In our solvent valves a 0.5 mm PTFE diaphragm is backed by a moulded rubber disc, 2 mm thick. Rubber alone would balloon under pressure. Design the reinforcement that is moulded into it.

The disc is 52 mm outside with a 10.2 mm centre hole. Taking its rim as datum, the middle lies 2 mm lower when the valve is shut: flat inside 15 mm diameter, flat outside 41 mm, and a plain cone between. Opening lifts the middle 4 mm, so it ends 2 mm above the rim. The disc is clamped outside 42 mm and, at the middle, inside 14 mm.

Liquid at 6.9 bar pushes on the ring between the clamps with 0.69 × 1,231 = 849 N. The reinforcement must bend with every stroke, bond to the rubber on both faces and go through its hot press cure. Solvent vapour may reach the disc's outer edge. Yearly need: 420.

What is wanted is something that bends easily but hardly stretches, and that is woven cloth. I use polyester, 0.3 mm thick.

It lies in the middle of the rubber, with 0.85 mm on each face. There it is bent least as the disc flexes, and both sides can bond. Bare polyester bonds poorly to rubber, so the cut ply is primed on both faces with a bonding agent that suits the disc's rubber before it is moulded in.

The cloth is pressed hot over a dished form to the disc's shut shape, then knifed round the rim and the hole. The dish matters. From 15 to 41 mm diameter the slant is √(13² + 2²) = 13.15 mm, against 13 mm flat. A flat ply would have to stretch by 1.2% at both ends of the stroke. This one has the length already.

The outside diameter is 50 mm. That puts 4 mm of cloth all round under the rim's clamp, yet leaves 1 mm of rubber to cover its cut edge. The hole is 10.2 mm like the disc's, so the cloth runs right through the inner clamp.

The model, in build123d:

```python
"""Backer ply, in its shut shape. z = 0 is the underside of the PTFE diaphragm at its rim, 0.5 mm below the rubber disc."""

import math
from build123d import *

WELL_D = 42
RIM_Z = 62
STEM_D = 14
VALVE_STROKE = 4
HUB_Z, VALVE_WEB = RIM_Z - VALVE_STROKE / 2, (STEM_D + 1, WELL_D - 1)  # the diaphragm's web lies flat at half stroke
FOIL = 0.5
BACKER_T = 2
PLY_T = 0.3
PLY_D = 50
HUB_D = 10


def outline(*corners):
    """A closed sketch through (x, y) or (x, y, radius); a negative radius is a chamfer."""
    with BuildSketch() as sketch:
        Polygon(*[corner[:2] for corner in corners], align=None)
        for x, y, radius in [corner for corner in corners if len(corner) == 3]:
            vertex = sketch.vertices().sort_by_distance((x, y, 0))[0]
            fillet(vertex, radius) if radius > 0 else chamfer(vertex, -radius)
    return sketch.sketch


def turned(*profile, mode=Mode.ADD):
    """Revolves a profile of (radius, z) about Z."""
    revolve(Plane.XZ * outline(*profile), Axis.Z, mode=mode)


hole = HUB_D + 0.2
d = PLY_D
low = FOIL + (BACKER_T - PLY_T) / 2
high = FOIL + (BACKER_T + PLY_T) / 2

(inner, outer), hub = (d / 2 for d in VALVE_WEB), HUB_Z - RIM_Z
mitre = math.tan(math.atan2(-hub, outer - inner) / 2)
under, over = ([(hole / 2, hub + z), (inner - mitre * z, hub + z), (outer - mitre * z, z), (d / 2, z)] for z in (low, high))
with BuildPart() as part:
    turned(*under, *over[::-1])

result = part.part
```
